A carbon propeller is clamped to the crankshaft of a 28 cc engine by four M4 screws on a 21 mm circle. We need a pressure piece for each face of its hub, preferably the same one twice: 120 a year.

The hub is 38 mm in diameter and 16 mm thick. A 10 mm pilot on the crankshaft runs through everything. On the engine side, the piece lies against the flat face of the generator's rotor, which has eight 8 mm cooling holes on a 41 mm circle. On the outer side, it carries the four screw heads, 7 mm across. There, a hollow spinner also bears on it, on a ring from 31 to 42 mm in diameter; the starter pushes on that spinner.

Torque peaks at 2.9 N m and pulses with every stroke, up to 7,500 rpm. The clamp must hold without crushing the hub. It runs outdoors, in rain.

Directly under an M4 head, 3 kN of clamp would press on the carbon with about 120 MPa. Through a washer 4 mm thick, the load spreads at about 30°, from the head's 7 mm to nearly 12 mm. That gives each screw about 90 mm² of the hub, or 33 MPa.

It is a disc with a step on one face, turned from 6061-T6 bar, drilled in a jig and anodised. Turning makes both faces parallel, which the propeller needs to run true.

- **Diameter:** 42 mm on the wide face. On the engine side, that covers the 38 mm hub; on the outer side, it gives the spinner its seat, less the chamfer.
- **Step:** 33 mm across and 2 mm high, with a 0.2 mm chamfer. It ends where the rotor's cooling holes begin, and still takes in the whole spread load of the screws, which reaches out to 32.6 mm.
- **Thickness:** 4 mm, enough to bring the pressure under each screw down to about a quarter.
- **Bore:** 10.1 mm as turned and 10.08 mm once anodised, so that the pilot centres it with 0.04 mm a side.
- **Screw holes:** four of 4.5 mm on the 21 mm circle.

Both edges of the rim have 0.5 mm chamfers. The same piece serves both sides of the hub, always with its step towards the engine. The wrong way round, it would cover the cooling holes, or leave the spinner a seat only 1 mm wide.

A plain 42 mm disc would suit only the outer side. Against the rotor, its rim would cover more than half of each cooling hole, 225 mm² in all. The step holds the rim 2 mm off the rotor, and the gap round it lets the air through on about 260 mm². The rim itself is 2 mm thick: even 5 kN from the spinner, spread over its seat, would bend it with only about 120 MPa, half of the alloy's yield strength.

Bare aluminium against carbon corrodes in rain. All pieces are therefore anodised after turning and drilling, 20 µm thick and sealed. One whose film has worn through is replaced.

The part in OpenSCAD (millimetres):

```openscad
// Propeller washer. Its step, at the top, points towards the engine on both sides of the hub.

$fn = 96;
eps = 0.01;

CLEAR = 4.5;                        // M4
PILOT = 10;
PROP_BOLT_R = 10.5;
WASHER_T = 4;
STEP_R = 16.5;                      // the step ends where the rotor's cooling holes begin
RIM_T = 2;

// Sizes before anodising, 20 µm thick and sealed
PROP_WASHER = [
    [PILOT / 2 + 0.05, 0], [20.5, 0], [21, 0.5], [21, RIM_T - 0.5], [20.5, RIM_T], [STEP_R, RIM_T],
    [STEP_R, WASHER_T - 0.2], [STEP_R - 0.2, WASHER_T], [PILOT / 2 + 0.05, WASHER_T]
];

module around(radius, count = 4, first = 45) {
    for (k = [0 : count - 1])
        rotate([0, 0, first + k * 360 / count])
            translate([radius, 0, 0])
                children();
}

// Holes down through a flat piece.
module through(d, thickness) {
    translate([0, 0, -eps])
        cylinder(d = d, h = thickness + 2 * eps);
}

difference() {
    rotate_extrude()
        polygon(PROP_WASHER);
    around(PROP_BOLT_R)
        through(CLEAR, WASHER_T);
}
```
